Design a bucket for a chain ladder that digs abrasive, rock-like dust. Each rover carries 20, which makes 40 a year.

The bucket sits on tabs of two parallel chains and travels in +x. Take the datum on the tabs' top face, in the middle between the chains, at the rear pair of screws. The M4 screws are at x = 0 and 12.7, y = ±57.3. They are put in from inside the bucket, into nuts on the tabs.

Buckets follow each other every 76.2 mm and must not touch on the straight run. The frame allows 180 mm of width. Height may reach 60 mm.

Each should hold at least 0.25 litre, and pour forwards over the head onto the back of the one ahead. The cutting edge meets up to 180 N against its travel. Light weight matters, since all 20 hang on the ladder.

Forty a year is enough to want a quick piece, but too few for a press tool. I cut each bucket by laser from 1.5 mm stainless 304, fold up the sides and then the lip, and weld the two rear corners. Stainless stands up to scouring better than aluminium at this thickness.

The base runs forward to x = 28. From the heel a 66 mm lip leans forward at 52°, with its edge 53.5 mm up. Seven teeth, 9 mm high, concentrate the force where the edge enters the soil.

With 180 N spread along the edge, the lip alone would bend at 6 × 180 × 52 / (167 × 1.5²) = 149 MPa. The welded sides relieve it and protect the corners when one tooth hits a stone.

The bucket is 170 mm wide and holds about 0.3 litre. It is 70 mm long, which leaves 6 mm to the next one. Four 4.5 mm holes take the screws.

The part in CadQuery (millimetres):

```python
"""Bucket."""

import math
import cadquery as cq

NEAR, FAR = -1, 1
SIDES = {NEAR: "near", FAR: "far"}
CLEAR = {3: 3.4, 4: 4.5, 5: 5.5, 6: 6.6, 8: 9}  # clearance holes, ISO 273


def polar(length, angle, start=(0, 0)):
    return (start[0] + length * math.cos(math.radians(angle)), start[1] + length * math.sin(math.radians(angle)))


def heading(a, b):
    return math.degrees(math.atan2(b[1] - a[1], b[0] - a[0]))


CHAIN_U = 70
TAB_HOLE = 12.7
TAB_PITCH = 12.7
BUCKET_W, BUCKET_T, BUCKET_FRONT, BUCKET_HEEL, BUCKET_HEEL_R, BUCKET_OPEN, BUCKET_LIP = 170, 1.5, 28, -46, 6, 52, 66
BUCKET_TEETH, TOOTH_H, TOOTH_TIP = 7, 9, 4  # the serrated lip cuts the soil
BUCKET_SIDE = [(BUCKET_FRONT, 9, 2), (-9, 49, 2), (-42, 7, 2)]  # its rear edge is welded to the lip


def outline(corners):
    """A closed figure through corners (x, y) or (x, y, radius)."""
    points = [c[:2] for c in corners]
    figure = cq.Sketch().polygon(points + points[:1])
    for c in corners:
        if len(c) > 2 and c[2]:
            figure = figure.vertices(cq.selectors.NearestToPointSelector((c[0], c[1], 0))).fillet(c[2]).reset()
    return figure


def turns(points):
    """The angle through which a line turns left at each inner point."""
    return [(heading(b, c) - heading(a, b) + 180) % 360 - 180 for a, b, c in zip(points, points[1:], points[2:])]


def folded(points, thickness, radius):
    """Corners of a folded sheet's section: one face runs through the points, and the metal lies to its right."""
    angles = [0, *turns(points), 0]
    ways = [heading(a, b) for a, b in zip(points, points[1:])]
    face = [(*p, a and radius + thickness * (a < 0)) for p, a in zip(points, angles)]
    back = [(*polar(thickness / math.cos(math.radians(a / 2)), way + a / 2 - 90, p), a and radius + thickness * (a > 0))
            for p, a, way in zip(points, angles, ways[:1] + ways)]
    return face + back[::-1]


BUCKET_HALF, LIP_HALF = BUCKET_W / 2 - 2 * BUCKET_T, BUCKET_W / 2 - BUCKET_T - 0.3  # of the base between its side bends, and of the lip
BUCKET = [polar(BUCKET_LIP, BUCKET_OPEN, (BUCKET_HEEL, BUCKET_T)), (BUCKET_HEEL, BUCKET_T), (BUCKET_FRONT, BUCKET_T)]
BUCKET_FLAP_X, BUCKET_INNER = -30, BUCKET_W / 2 - BUCKET_T
BUCKET_SIDES = [(-BUCKET_INNER, 3 * BUCKET_T), (-BUCKET_INNER, BUCKET_T), (BUCKET_INNER, BUCKET_T), (BUCKET_INNER, 3 * BUCKET_T)]
BUCKET_HOLES = [(x, side * (CHAIN_U - TAB_HOLE)) for x in (0, TAB_PITCH) for side in SIDES]


def tooth_gaps(edge):
    """The vees between a lip's teeth, with the lip's end at x = edge and its metal toward +x."""
    pitch = (2 * LIP_HALF - TOOTH_TIP) / (BUCKET_TEETH - 1)
    middles = [(k + 1 - BUCKET_TEETH / 2) * pitch for k in range(BUCKET_TEETH - 1)]
    return [[(edge - 1, y - (pitch - TOOTH_TIP) / 2), (edge, y - (pitch - TOOTH_TIP) / 2), (edge + TOOTH_H, y), (edge, y + (pitch - TOOTH_TIP) / 2),
             (edge - 1, y + (pitch - TOOTH_TIP) / 2)] for y in middles]


def bucket_side(root):
    """A side flap above its bend, which ends at the height root."""
    return [(BUCKET_FLAP_X, root), (BUCKET_FRONT, root), *BUCKET_SIDE, (BUCKET_SIDE[-1][0], root + 1), (BUCKET_FLAP_X, root + 1)]


def across(figure, half):
    """A figure in the XZ plane, extruded to half on each side of it."""
    return cq.Workplane("XZ").workplane(offset=-half).placeSketch(figure).extrude(2 * half)


lip = cq.Plane(origin=(BUCKET[0][0], 0, BUCKET[0][1]),
               xDir=(-math.cos(math.radians(BUCKET_OPEN)), 0, -math.sin(math.radians(BUCKET_OPEN))),
               normal=(-math.sin(math.radians(BUCKET_OPEN)), 0, math.cos(math.radians(BUCKET_OPEN))))
section = outline(folded(BUCKET, BUCKET_T, BUCKET_HEEL_R))
flap = outline(bucket_side(2 * BUCKET_T))

bucket = across(section, LIP_HALF)
bucket = bucket.union(across(section, BUCKET_INNER).intersect(across(flap, BUCKET_INNER)))  # the corner welds
for side in SIDES:  # the base is narrower, with a relief behind each side bend
    bucket = bucket.cut(
        cq.Workplane("XY")
        .box(BUCKET_W, 2 * BUCKET_T, BUCKET_T, centered=(False, True, False))
        .translate((BUCKET_FLAP_X - BUCKET_T, side * (BUCKET_HALF + BUCKET_T), 0))
    )
for gap in tooth_gaps(0):
    bucket = bucket.cut(cq.Workplane(lip).workplane(offset=-2 * BUCKET_T).polyline(gap).close().extrude(4 * BUCKET_T))
bucket = bucket.union(
    cq.Workplane("YZ")
    .workplane(offset=BUCKET_FLAP_X)
    .placeSketch(outline(folded(BUCKET_SIDES, BUCKET_T, BUCKET_T)))
    .extrude(BUCKET_FRONT - BUCKET_FLAP_X)
)
for side in SIDES:
    bucket = bucket.union(cq.Workplane("XZ").workplane(offset=side * BUCKET_INNER).placeSketch(flap).extrude(side * BUCKET_T))
bucket = bucket.cut(cq.Workplane("XY").pushPoints(BUCKET_HOLES).circle(CLEAR[4] / 2).extrude(BUCKET_T))

result = bucket
```
